A removable 8 mm pin locks a lifting bracket to a tower. The pin is vertical, 53 mm from the axis of a round tower tube 50.8 mm in diameter. Near its top it passes through the bracket's plate, then through a fixed tongue whose underside is our height datum. We want its lower end held too, so that it can't swing.

The bracket's plate is centred 13 mm above the datum and the tongue 4 mm above it. The pin keeps its full diameter down to 22 mm below. A side pull of 2.9 kN on the bracket pushes the pin's lower end away from the tube.

The pin's sprung wire ring closes round the whole stack. Further than 50 mm from the tube's axis, nothing may be wider than 34 mm. It is used outdoors, and we need 1,000 a year.

One flat plate, welded to the tube, is enough to hold the pin's tail. It is laser-cut from 4 mm mild steel and zinc-plated after welding. It lies 8 to 12 mm below the tongue, where the pin still has its full diameter.

The 9 mm hole lets an 8 mm pin drop through three plates that won't line up perfectly. The end round the hole has a 12 mm radius, so it is 24 mm wide and the wire ring closes past it. The bracket pulls 9 mm above the tongue's middle and the ear holds 14 mm below it, so the ear takes 2.9 × 9 / 14 = 1.9 kN. Beside the hole (24 − 9) × 4 = 60 mm² remain, and 1.9 kN gives 32 MPa.

Towards the tube the plate widens to 38 mm and is cut to the tube's curve with 0.1 mm of gap. This saddle gives about 43 mm of weld length along the tube, which suits a load that pulls the ear straight off it.

CAD program (CadQuery, mm):

```python
"""Tower ear. The tube's axis is Z; z = 0 is the ear's underside, 12 mm below the tongue's underside."""

import cadquery as cq

UPPER_D = 50.8
EAR_R = 12
EAR_T = 4
PIN_X = -53
PIN_HOLE = 9
LOW_EAR_X = -42

ear = (
    cq.Workplane("XY")
    .moveTo(LOW_EAR_X + 26, 19)
    .lineTo(LOW_EAR_X, 19)
    .lineTo(LOW_EAR_X, EAR_R)
    .lineTo(PIN_X, EAR_R)
    .threePointArc((PIN_X - EAR_R, 0), (PIN_X, -EAR_R))
    .lineTo(LOW_EAR_X, -EAR_R)
    .lineTo(LOW_EAR_X, -19)
    .lineTo(LOW_EAR_X + 26, -19)
    .close()
    .extrude(EAR_T)
    .edges("|Z")
    .filter(lambda e: abs(e.Center().x - LOW_EAR_X) < 0.1)
    .fillet(3)
)
pin_hole = cq.Workplane("XY").center(PIN_X, 0).circle(PIN_HOLE / 2).extrude(EAR_T)
tube = cq.Workplane("XY").circle(UPPER_D / 2 + 0.1).extrude(EAR_T)

result = ear.cut(pin_hole).cut(tube)
```
